Fixed on a breaker's 22 mm hexagon output shaft, which swings 32°, this part takes the opening spring's pull and lands on a hydraulic damper at each opening. Sideways from the neighbouring output lever's face, the links on that lever reach out to 5.8 mm, a flag's 32 mm disc seats at 19.5 mm, the frame plate stands at 29 mm, the damper's 10 mm button is centred at 19 mm and the spring's 3 mm strut runs between 11.8 and 14.8 mm. With the breaker open, a hexagon corner points 32° below rearward, the button is 63.5 mm behind the shaft's axis and 24 mm below, the strut's 6 mm pin is at 89 mm radius, 19° below rearward, and an interlock's tail, 17.3 to 21.3 mm sideways, is held down by a face 25 mm behind and 15.7 mm below, sloping 13° down to the rear; the damper gives 2.5 kN and the spring 245 N, 20,000 times, on 1,500 a year.

The damper's blow sets the sizes, and it has to pass the flag's seat, where little width is left. The dog is milled from a block of C45, broached for the hexagon and zinc plated; the hexagon needs no key.

- The hub is 34 mm across and fills the 19.5 mm between lever and flag. It has a blunt horn at the front.
- A 6 mm rib on the arm's left side carries the blow into the hub. The root is 10.5 × 23 mm and bears 2,500 × 44/(10.5 × 23²/6) = 120 MPa. Without the rib, 4.5 mm of width would bear 280 MPa.
- Farther out the rib ends and the arm is 9 mm thick, which makes room for the strut beside it.
- The heel that meets the damper is rounded to 20 mm, so it rolls on the button as the dog turns.
- The straight underside, sloping 13° when open, also presses the interlock's tail.

The model, in OpenSCAD:

```openscad
// Stop dog. The opening spring pulls on its arm, which lands on the damper and on the interlock's tail.
// Drawn as it stands with the breaker closed, on the shaft's axis: x to the rear, y up, z to the right. The output lever's face is at z = 1.

$fn = 96;
eps = 0.01;

ORIGIN = [0, 0];

function polar(centre, radius, angle) = centre + radius * [cos(angle), sin(angle)];
function heading(start, end) = atan2(end[1] - start[1], end[0] - start[0]);

// A place in the coordinates of a piece that sits on centre, turned by angle.
function seen_from(centre, point, angle = 0) =
    polar(ORIGIN, norm(point - centre), heading(centre, point) - angle);

OUTPUT = [58, 268];
LINK_X = -6;
LINK_WIDE = 14;
OUTPUT_SWING = -32;
OUTPUT_HEX = 22;
OUTPUT_HUB = 17;
DOG_X = [16, 25];
DOG_ROOT = 18;
DOG_RIB_X = 10;
DOG_RIB_END = 50;  // the rib carries the damper's blow past the flag's seat into the hub
DAMPER = [121.5, 244];
STRUT_PIN = 6;
STRUT_EYE = polar(OUTPUT, 89, 13);
DOG_HEEL = [DAMPER[0] - 2.5, DAMPER[1]];
DOG_SLOPE = 167;  // the underside of the stop dog's arm, when open
FLAG_SHEET = 1.5;
FLAG_WIDE = 31;
POSITION_FLAG_X = -9;
FLAG_CHEEK_X = POSITION_FLAG_X + FLAG_WIDE - FLAG_SHEET;

HUB_X = LINK_X + LINK_WIDE / 2;
EYE_R = 6.5;
HEEL_R = 20;

root = seen_from(OUTPUT, polar(DOG_HEEL, 58, DOG_SLOPE), OUTPUT_SWING);
heel = seen_from(OUTPUT, DOG_HEEL, OUTPUT_SWING);
instep = seen_from(OUTPUT, polar(DOG_HEEL, 11, 0), OUTPUT_SWING);
eye = seen_from(OUTPUT, STRUT_EYE);
back = heading(ORIGIN, eye) + acos((OUTPUT_HUB - EYE_R) / norm(eye));

// An arc that rounds the outer corner at here, on an anticlockwise outline.
function rounded(before, here, after, radius, steps = 8) =
    let (
        a = heading(before, here),
        b = heading(here, after),
        centre = polar(here, radius / cos((b - a) / 2), (a + b) / 2 + 90)
    )
    [for (k = [0 : steps]) polar(centre, radius, a - 90 + (b - a) * k / steps)];

// These faces as one, with a cutter's radius in every inside corner.
module blended(radius) {
    offset(r = -radius) offset(r = radius) union() children();
}

module hub() {
    hull() {
        circle(OUTPUT_HUB);
        for (p = [[-17.5, 20], [-23, 13.5], [-25, 6]])
            translate(p) circle(2);
    }
}

module arm() {
    polygon(concat(
        [root],
        rounded(root, heel, instep, HEEL_R),
        [
            instep,
            polar(eye, EYE_R, 185),
            polar(eye, EYE_R, back),
            polar(ORIGIN, OUTPUT_HUB, back)
        ]
    ));
}

module dog() {
    difference() {
        union() {
            translate([0, 0, HUB_X])
                linear_extrude(DOG_RIB_X - HUB_X) hub();
            translate([0, 0, DOG_RIB_X])
                linear_extrude(DOG_X[1] - DOG_RIB_X)
                    blended(4.2) {
                        hub();
                        arm();
                        translate(eye) circle(EYE_R);
                    }
        }

        // under the arm, beyond the rib
        translate([DOG_RIB_END, -30, DOG_RIB_X - eps])
            cube([50, 60, DOG_X[0] - DOG_RIB_X + eps]);

        // the flag's cheek, over the hub
        translate([-30, -30, FLAG_CHEEK_X])
            cube([DOG_ROOT + 30, 60, DOG_X[1] - FLAG_CHEEK_X + eps]);

        // the output shaft's hexagon
        translate([0, 0, HUB_X - eps])
            cylinder(r = OUTPUT_HEX / sqrt(3), h = DOG_X[1] - HUB_X + 2 * eps, $fn = 6);

        // the strut's pin
        translate([eye[0], eye[1], HUB_X - eps])
            cylinder(d = STRUT_PIN, h = DOG_X[1] - HUB_X + 2 * eps);
    }
}

dog();
```
